Each front caster of a mower swivels on this stem and slides down when the machine is lifted, which a sensor must notice. Datum: the top face of the caster's fork plate on the swivel axis, with the stem pushed up; z up, mm.
- Fork: 3 mm plate with a 6.6 hole; it comes off for service.
- Bushes: bore 10.04; the lower one's face is at z 4, the upper one's top at z 44. Both have flanges 18 across.
- Travel: 12 down, with a stop at each end.
- Sensor: underside at z 68; it needs a 6 × 3 magnet about 4 below it.
- Wheel axle: 28 behind the axis, 59 below the datum.
- Loads at the axle: 90 N upwards and 90 N rearwards together.
- Mud and water; 6,000 a year.

The worst place is the lower bush. There the two loads add up to 90 × 28 + 90 × 63 = 8.2 Nm. I turn the stem from 303 stainless, which resists the mud and cuts easily.

The fork hangs on one M6 screw in the stem's foot, so the section at the bush is hollow. With 9.94 mm outside and 6 mm inside it sees 98 MPa, under half of the steel's yield strength.

An 18 mm shoulder, 4 mm high, fills the space between fork and bush. It spreads the wheel's push over the bush flange and is the upper stop.

The lower stop is an E-clip. Its groove lies 12 mm above the upper bush and is 8 mm across, well away from the bending. The stem ends at z 64 with a pocket for the magnet, which gives the 4 mm gap. Dropped, the gap is 16 mm.

The stem turns freely in its bushes, so with a round shoulder nothing could hold it while the fork's screw is tightened or undone. The shoulder therefore has two flats, 15 mm across and over its full 4 mm height. With the stem down, a spanner reaches them above the fork.

The model, in FreeCAD:

```python
"""Caster stem. Heights are from the ground: the brief's datum, the top face of the fork plate, is at z = 107 here."""

import math

import FreeCAD as App
import Part
from FreeCAD import Vector

MAGNET_SEAT = 6.1
DROP = 12
FLOOR_Z = 112
FORK_TOP = 107
STEM_D = 10
STEM_TUBE = 150
STEM_TOP = 171


def tan(degrees):
    return math.tan(math.radians(degrees))


def turned(points):
    """An outline in (r, z), revolved about z."""
    corners = [Vector(r, 0, z) for r, z in points]
    face = Part.Face(Part.makePolygon(corners + corners[:1]))
    return face.revolve(Vector(0, 0, 0), Vector(0, 0, 1), 360)


DOWN = App.Rotation(Vector(1, 0, 0), 180)
STEM_TAP = 11
SPANNER = 15  # across the shoulder's flats, which hold the stem while the fork's screw is turned


def tapped(d, depth, at):
    """A blind thread under at, with the drill's hole and point below it."""
    core = {3: 2.5, 4: 3.3, 5: 4.2, 6: 5}[d] / 2
    hole = turned([(0, 0), (d / 2, 0), (d / 2, -depth), (core, -depth), (core, -depth - 3), (0, -depth - 3 - core * tan(31))])
    return hole.transformed(at.toMatrix())


CLIP_Z = STEM_TUBE + 1 + DROP
STEM = [
    (0, FORK_TOP),
    (9, FORK_TOP),
    (9, FLOOR_Z - 1),
    (STEM_D / 2 - 0.03, FLOOR_Z - 1),
    (STEM_D / 2 - 0.03, CLIP_Z),
    (4, CLIP_Z),
    (4, CLIP_Z + 1.05),
    (STEM_D / 2 - 0.03, CLIP_Z + 1.05),
    (STEM_D / 2 - 0.03, STEM_TOP - 0.5),
    (STEM_D / 2 - 0.5, STEM_TOP),
    (0, STEM_TOP),
]

stem = turned(STEM)
stem = stem.cut(tapped(6, STEM_TAP, App.Placement(Vector(0, 0, FORK_TOP), DOWN)))
stem = stem.cut(Part.makeCylinder(MAGNET_SEAT / 2, 3, Vector(0, 0, STEM_TOP - 3)))
for y in (SPANNER / 2, -SPANNER / 2 - 5):  # flats
    stem = stem.cut(Part.makeBox(20, 5, FLOOR_Z - FORK_TOP + 1, Vector(-10, y, FORK_TOP - 1)))

result = stem
Part.show(result)
```
